A robot's elbow housing is open at the back for wiring, and this cap closes it and carries on the housing's rounded shape: 76.5 mm in radius about the elbow axis and 100 mm wide. Measured from that axis, the housing ends 5 mm behind it and has round hubs of 55 mm radius on both sides; two M4 threads, 32 mm apart at mid-height, lie in a machined face 56 mm behind the axis, and tied cables reach back to about 72 mm. The elbow swings between cheeks 108 mm apart, the cap comes off for service, it must keep out dust and splashes with a foam strip in its seam, and 1,500 are needed a year.

The cap carries no load but has a curved, visible surface, and 1,500 a year pay for a mould. I choose injection moulded PC-ABS, which is tough enough for knocks and repeated removal.

The wall is 2.5 mm, so the inside lies at 74 mm and clears the cables by about 2 mm. The edge stays 0.6 mm away from the housing and from both hubs, which leaves a narrow seam for the foam strip to close.

Two bosses run inward from the shell to the machined face. Each has a 9 mm well about 18 mm deep, so the screw heads sit far below the surface. The well's floor is 2 mm thick, with a hole for a pressed-in steel bush that takes the clamping load in place of the plastic. Wells and bosses taper by 0.8° and the whole cap opens straight backwards, so the mould needs no slides.

The model, in build123d:

```python
"""Elbow cap."""

import math
from collections import namedtuple
from functools import cache
from build123d import *

COVER_WALL = 2.5
SEAM = 0.6
DRAFT = 1.2
ELBOW_R = 76.5
ELBOW_HUB_R = 55
ELBOW_CAP_X = -5
ARM_R = 60
ARM_ROWS = [
    (0, -ELBOW_R, ELBOW_R, 50, 3.6), (23, -71, 79.5, 50, 3.4), (46, -59, 82.5, 50, 3.1), (69, -48.5, 84.5, 50.5, 2.8), (92, -41, 85, 51.5, 2.55),
    (115, -36.5, 85, 53, 2.3), (138, -35, 85, 55.5, 2.15), (161, -35, 85, 58, 2.05), (184, -35, 85, 59.5, 2), (209, -35, 85, ARM_R, 2),
]
X, Y, Z = Vector(1, 0, 0), Vector(0, 1, 0), Vector(0, 0, 1)


def sin(degrees):
    return math.sin(math.radians(degrees))


def cos(degrees):
    return math.cos(math.radians(degrees))


def tan(degrees):
    return math.tan(math.radians(degrees))


def block(x=(-500, 500), y=(-500, 500), z=(-500, 500)):
    (x0, x1), (y0, y1), (z0, z1) = sorted(x), sorted(y), sorted(z)
    return Solid.make_box(x1 - x0, y1 - y0, z1 - z0, Plane((x0, y0, z0)))


def rod(start, way, d, length, draft=0):
    """A cylinder from start along way; with draft it narrows on its way."""
    plane = Plane(start, z_dir=way)
    return Solid.make_cone(d / 2, d / 2 - length * tan(draft), length, plane) if draft else Solid.make_cylinder(d / 2, length, plane)


def outline(corners):
    """A face through corners (u, v) or (u, v, radius)."""
    face = Face(Wire.make_polygon([c[:2] for c in corners]))
    for u, v, radius in (c for c in corners if len(c) > 2 and c[2] > 0):
        face = face.fillet_2d(radius, [face.vertices().sort_by_distance((u, v, 0))[0]])
    return face


def turned(profile, at=(0, 0, 0), way=Z):
    """A profile of (radius, height) revolved about way."""
    return Plane(at, z_dir=way) * Solid.revolve(Plane.XZ * outline(profile), 360, Axis.Z)


def quarter(points):
    """A smooth quarter of a section, from the middle plane (u, 0) to the side (0, v)."""
    su, sv = math.copysign(1, points[0][0] - points[-1][0]), math.copysign(1, points[-1][1])
    steps = [math.dist(a, b) for a, b in zip(points, points[1:])]
    ways = [Vector(-su * sin(DRAFT), sv * cos(DRAFT)) * steps[0], Vector(-su, 0) * steps[-1]]
    return Edge.make_spline([Vector(p) for p in points], ways, parameters=list(range(len(points))), scale=False)


def barrel_end(edges, axis):
    """Half a turn of the half section that two quarters make."""
    return Solid.revolve(Face(Wire([*edges, Edge.make_line(edges[0] @ 1, edges[1] @ 1)])), 180, axis)


def arm_section(x, bottom, top, half, n, wall):
    mid, high = (top + bottom) / 2, (top - bottom) / 2 - wall
    unit = [(cos(a) / (reach := (abs(cos(a)) ** n + sin(a) ** n) ** (1 / n)), sin(a) / reach) for a in range(0, 91, 10)]
    plane = Plane((x, 0, 0), x_dir=Z, z_dir=-X)
    return [plane * quarter([(mid + su * high * u, sv * (half - wall) * v) for u, v in unit]) for su, sv in ((1, 1), (1, -1), (-1, -1), (-1, 1))]


@cache
def elbow_dome(wall=0.0):
    return barrel_end(arm_section(*ARM_ROWS[0], wall)[:2], Axis((0, 0, 0), -Y))


BRIDGE_X = -56
CAP_SCREWS = [(-16, 0), (16, 0)]
Cover = namedtuple("Cover", "skin room way seats well walls", defaults=((),))
WELL_FLOOR, BOSS_WALL = 2, 1.6
LIMITER_D = 6


def cover_bosses(cover):
    """A boss round each screw well; where it stands by the side wall, it runs into it."""
    d, bosses = cover.well + 2 * BOSS_WALL, []
    for k, p in enumerate(cover.seats):
        if k < len(cover.walls):
            plane = Plane(p, x_dir=cover.walls[k], z_dir=cover.way)
            rim = lambda r: Wire([Edge.make_three_point_arc((0, r), (-r, 0), (0, -r)), *Wire.make_polygon([(0, -r), (13, -r), (13, r), (0, r)], close=False).edges()])
            bosses.append(Solid.make_loft([plane * rim(d / 2), plane.offset(60) * rim(d / 2 + 60 * tan(0.8))], ruled=True))
        else:
            bosses.append(rod(p, cover.way, d, 60, -0.8))
    return bosses


def cover_wells(cover):
    r, hole = cover.well / 2, (LIMITER_D - 0.05) / 2
    return [turned([(0, 0), (hole, 0), (hole + 0.025, WELL_FLOOR), (r, WELL_FLOOR), (r + 60 * tan(0.8), 60), (0, 60)], p, cover.way) for p in cover.seats]


def cap_side(gap=SEAM):
    """All that lies behind the elbow cap's seam."""
    return block((-120, ELBOW_CAP_X - gap), (-90, 90), (-120, 120)).cut(rod((0, -100, 0), Y, 2 * (ELBOW_HUB_R + gap), 200))


@cache
def elbow_cap():
    gate_land = block((ELBOW_CAP_X - SEAM, ELBOW_CAP_X - SEAM - 1.3), (-4, 4), (0.2 - ELBOW_R, 1.5 - ELBOW_R))
    return Cover((elbow_dome() & cap_side()).fuse(gate_land), elbow_dome(COVER_WALL), -X, [Vector(BRIDGE_X, y, z) for y, z in CAP_SCREWS], 9)


cover = elbow_cap()

with BuildPart() as piece:
    add(cover.skin)
    add(cover.room.cut(*cover_bosses(cover)), mode=Mode.SUBTRACT)
    add(cover_wells(cover), mode=Mode.SUBTRACT)

result = piece.part
```
